Design the sliding outer member of a hydraulic valve adjuster. Datum: the mouth of its aluminium socket, z inward, adjuster fully out.

- Socket: 11 mm bore to z 11.5, then wider.
- Plunger: 7.992 mm, its end at z 6.5. The cup must be able to move in 2 mm and stop on it.
- Plunger spring: 6 mm outside, from z 7.0 down to a floor at z 0.5.
- Ring for the plunger: 0.5 mm wire, 8.6 mm outside, centred at z 14.4.
- Ring for the socket: 0.6 mm wire, centred at z 12.1, which must close below 11 mm.
- Foot: swivels on a ball centred at z -4.3, in a socket of 2.56 mm radius.
- Plastic sleeve: bore 8.84 mm, with catches 8.34 mm across between z -1.6 and -0.5.

The valve pushes with 700 N, so the oil under the plunger reaches 139 bar. The adjuster is rated for 550 bar there. The gap to the plunger must be about 0.008 mm. 200,000 a year.

The cup slides, seals and swivels, so it gets a hard skin: 16MnCr5, cold extruded without undercuts, grooves turned, then case hardened and ground.

The outside is 10.97 mm, 0.03 mm free in the socket. The bore is 8.000 ±0.002 mm and ends at a step at z 4.5, which meets the plunger after 2 mm. The plunger varies by ±0.002 mm too, so chance pairs would have gaps of 0.004 to 0.012 mm. Cups and plungers are therefore each gauged into two classes and paired like with like, which keeps the gap at 0.006 to 0.010 mm. Beside the step an 8.4 mm relief lets the grinding wheel run out. The wall there is 1.285 mm and sees 13.9 × 4.2 / 1.285 = 45 MPa from the valve's push, and 55 × 4.2 / 1.285 = 180 MPa at the rated 550 bar. Even the peak at its inner face, about 210 MPa, is far below the core's yield of about 600 MPa. A 6.6 mm well below takes the spring.

The outer groove is 9.7 mm across, so the 0.6 mm ring closes to 10.9 mm and passes the socket. An inner groove of 8.6 mm holds the plunger's ring.

The ball head has a 2.5 mm radius, close enough to the foot's socket to keep contact at about 540 MPa. Behind it, an 8.8 mm nose with an 8.3 mm neck takes the sleeve's catches.

The model, in CadQuery:

```python
"""Cup. The adjuster's body: ball head, neck for the sleeve, a ring groove outside and one inside, and the pressure chamber."""

import math

import cadquery as cq

BREAK = 0.3
SOCKET_D = 11
SHOULDER_Z, SMALL_BREAK = -0.5, 0.2
SLIP = 0.03
CUP_TOP, STEP_Z, FLOOR_Z, WELL_D, UNDERCUT_D, UNDERCUT_W = 15.5, 4.5, 0.5, 6.6, 8.4, 1.1
NOSE_D, NOSE_Z, NECK_D, NECK_W, HEAD_R, HEAD_Z = 8.8, -3.2, 8.3, 1.1, 2.5, -4.3
RING_WIRE = 0.6
RING_Z = 12.1
GROOVE_D = 9.7
GROOVE_W = 0.8
KEEPER_WIRE, KEEPER_D, KEEPER_Z, KEEPER_GROOVE_W = 0.5, 8.1, 14.4, 0.6  # the plunger's ring
PLUNGER_D = 8
CUP_D = SOCKET_D - SLIP
TIP_Z = HEAD_Z - HEAD_R
GROOVE_Z = RING_Z + RING_WIRE / 2 - GROOVE_W
KEEPER_GROOVE_D, KEEPER_GROOVE_Z = KEEPER_D + KEEPER_WIRE, KEEPER_Z + KEEPER_WIRE / 2 - KEEPER_GROOVE_W

r, nose, bore, b = CUP_D / 2, NOSE_D / 2, PLUNGER_D / 2, SMALL_BREAK
diagonal = HEAD_R * math.sqrt(0.5)
cup = (
    cq.Workplane("XZ")
    .moveTo(0, TIP_Z)
    .threePointArc((diagonal, HEAD_Z - diagonal), (HEAD_R, HEAD_Z))
    .lineTo(HEAD_R, NOSE_Z - BREAK)
    .tangentArcPoint((BREAK, BREAK))
    .lineTo(nose - BREAK, NOSE_Z)
    .lineTo(nose, NOSE_Z + 2 * BREAK)
    .lineTo(nose, SHOULDER_Z)
    .lineTo(r - b, SHOULDER_Z)
    .lineTo(r, SHOULDER_Z + b)
    .lineTo(r, CUP_TOP - BREAK)
    .lineTo(r - BREAK, CUP_TOP)
    .lineTo(bore + b, CUP_TOP)
    .lineTo(bore, CUP_TOP - b)
    .lineTo(bore, STEP_Z)
    .lineTo(WELL_D / 2, STEP_Z)
    .lineTo(WELL_D / 2, FLOOR_Z + BREAK)
    .tangentArcPoint((-BREAK, -BREAK))
    .lineTo(0, FLOOR_Z)
    .close()
    .revolve(360, (0, 0, 0), (0, 1, 0))
)

# grooves: inner radius, bottom, width
for x, z, width in (
    (NECK_D / 2, SHOULDER_Z - NECK_W, NECK_W),
    (GROOVE_D / 2, GROOVE_Z, GROOVE_W),
    (UNDERCUT_D / 2 - 1, STEP_Z, UNDERCUT_W),
    (KEEPER_GROOVE_D / 2 - 1, KEEPER_GROOVE_Z, KEEPER_GROOVE_W),
):
    groove = (
        cq.Workplane("XZ")
        .moveTo(x, z)
        .rect(1, width, centered=False)
        .revolve(360, (0, 0, 0), (0, 1, 0))
    )
    cup = cup.cut(groove)

result = cup
```
